Along each side of a granite measuring table, a strip must hide the inner edge of a flat bellows and carry it, in workshop dust and coolant mist. The table's vertical step is 1,170 mm long, with five M5 threads at 260 mm pitch, 44 mm below the table top; the bellows is 19 mm high, starts 7 mm from the step and rests 24 mm below the table top, and a moving leg passes 54 mm from the step. Nothing may stand above the table, the only load is the bellows and an occasional hand, and 300 strips are needed a year.

The same section runs the full length, and 300 strips a year use about 350 m of it, so an extrusion pays. 6063-T6 suits thin walls; the strip is sawn to 1,169 mm, drilled and powder-coated.

The section has three 3 mm walls. A 52 mm upright lies against the step. A lip at its top reaches out 52 mm, covers the bellows by 45 mm and leaves 2 mm to the passing leg. It sits 1 mm below the table top, so a workpiece sliding off the edge meets nothing.

The shelf reaches 24 mm from the step and carries 17 mm of the bellows. Between shelf and lip there are 20 mm, which gives the 19 mm bellows 1 mm of play.

Five 5.5 mm holes go through the upright below the shelf, where their screw heads stay clear of the bellows.

CAD program (OpenSCAD, mm):

```openscad
// Way strip.

$fn = 96;

STONE_Y = 585;
TABLE = 800;
COVER_TOP = TABLE - 1;
STRIP_H = 52;
STRIP_LIP = 52;
STRIP_SHELF = 24;
STRIP_WALL = 3;
STRIP_SCREW_Z = 756;
WAY_L = 2 * STONE_Y - 1;
WAY_SCREW_PITCH = 260;
WAY_SCREWS = 5;
Y_BELLOWS_Z = 776;
M5_CLEAR = 5.5;
INNER_R = 1;
eps = 0.01;

function row(pitch, count, middle = 0) =
    [for (k = [0 : count - 1]) middle + pitch * (k - (count - 1) / 2)];

// x from the granite's step, z from the top: lip, and shelf for the bellows.
module way_strip_section() {
    w = STRIP_WALL;
    shelf = Y_BELLOWS_Z - COVER_TOP;

    // Round the inner corners only.
    offset(r = -INNER_R)
        offset(delta = INNER_R)
            polygon([
                [0, 0],
                [0, -STRIP_H],
                [w, -STRIP_H],
                [w, shelf - w],
                [STRIP_SHELF, shelf - w],
                [STRIP_SHELF, shelf],
                [w, shelf],
                [w, -w],
                [STRIP_LIP, -w],
                [STRIP_LIP, 0]
            ]);
}

module strip() {
    difference() {
        rotate([90, 0, 0])
            linear_extrude(height = WAY_L, center = true)
                way_strip_section();

        for (y = row(WAY_SCREW_PITCH, WAY_SCREWS))
            translate([-eps, y, STRIP_SCREW_Z - COVER_TOP])
                rotate([0, 90, 0])
                    cylinder(d = M5_CLEAR, h = STRIP_WALL + 2 * eps);
    }
}

strip();
```
